Between a finger 14 to 18 mm wide and a rigid cradle of 10 mm radius, this part spreads a 5 N press over the nail and takes up the difference in finger size. Along the finger's axis, from a datum at the front of the device, the cradle is a narrow band 9.4 mm wide over the nail from 8.3 to 19.5 mm, a saddle from 19.5 to 27.3 mm, and the same narrow band again to 41.5 mm; the saddle's wings reach 52° from the nail on one side and about 99° on the other. Moving links pass close to both flanks: one beside the front band, on the long wing's side, and one beside the saddle's short wing. It touches skin indoors, and 20 are needed a year.

One piece is easier to place than three, so I cut a single cross from foam sheet by laser and roll it to the cradle's radius.

At 2 mm thick it brings the radius down to 8 mm, which suits a 16 mm finger. Half pressed it gives 9 mm, which takes the 18 mm one. The two narrow fields span 28° to each side of the nail. At 10 mm radius that is 9.4 mm across, the width of the band behind them, so no loose foam reaches the link beside the front band.

The saddle's field runs from 55° on the short wing to 100° on the long one. It so passes the short wing's edge by about 0.5 mm and the long one's slightly, and the skin rolls onto foam there. On the short wing the foam's outer corner lies 10 × sin 55° = 8.2 mm to the side of the finger's axis. The wing itself, 1.5 mm thick with a rounded edge, reaches about 8.8 mm, so the link that passes the wing passes the foam too. The whole lining is 33.2 mm long and glued in.

CAD program (OpenSCAD, mm):

```openscad
// Saddle lining. Origin on the finger's axis; its narrow fields run forward over the nail and back under the cradle's rear band.

$fn = 360;

SERVO_W = 8.3;
FRAME_END = 2.4;
FRAME_L = 3 * SERVO_W + FRAME_END;
CRADLE_R = 10.0;
NAIL_X = 8.3;
SADDLE_X = 19.5;
WING_ANGLE = 52;  // the saddle's short wing ends so far from the nail, so that the moving link beside it passes
TONGUE_END = 41.5;
FOAM_T = 2.0;
UPPER_ANGLE = 100;
NAIL_PAD_ANGLE = 28;
LINING = [
    [NAIL_X, SADDLE_X, -NAIL_PAD_ANGLE, NAIL_PAD_ANGLE],
    [SADDLE_X, FRAME_L, -WING_ANGLE - 3, UPPER_ANGLE],
    [FRAME_L, TONGUE_END, -NAIL_PAD_ANGLE, NAIL_PAD_ANGLE]
];

module field(start, end, first, last) {
    rotate([90, 0, 90])
        rotate([0, 0, first])
            rotate_extrude(angle = last - first)
                polygon([
                    [CRADLE_R - FOAM_T, start],
                    [CRADLE_R, start],
                    [CRADLE_R, end],
                    [CRADLE_R - FOAM_T, end]
                ]);
}

union() {
    for (f = LINING)
        field(f[0], f[1], f[2], f[3]);
}
```
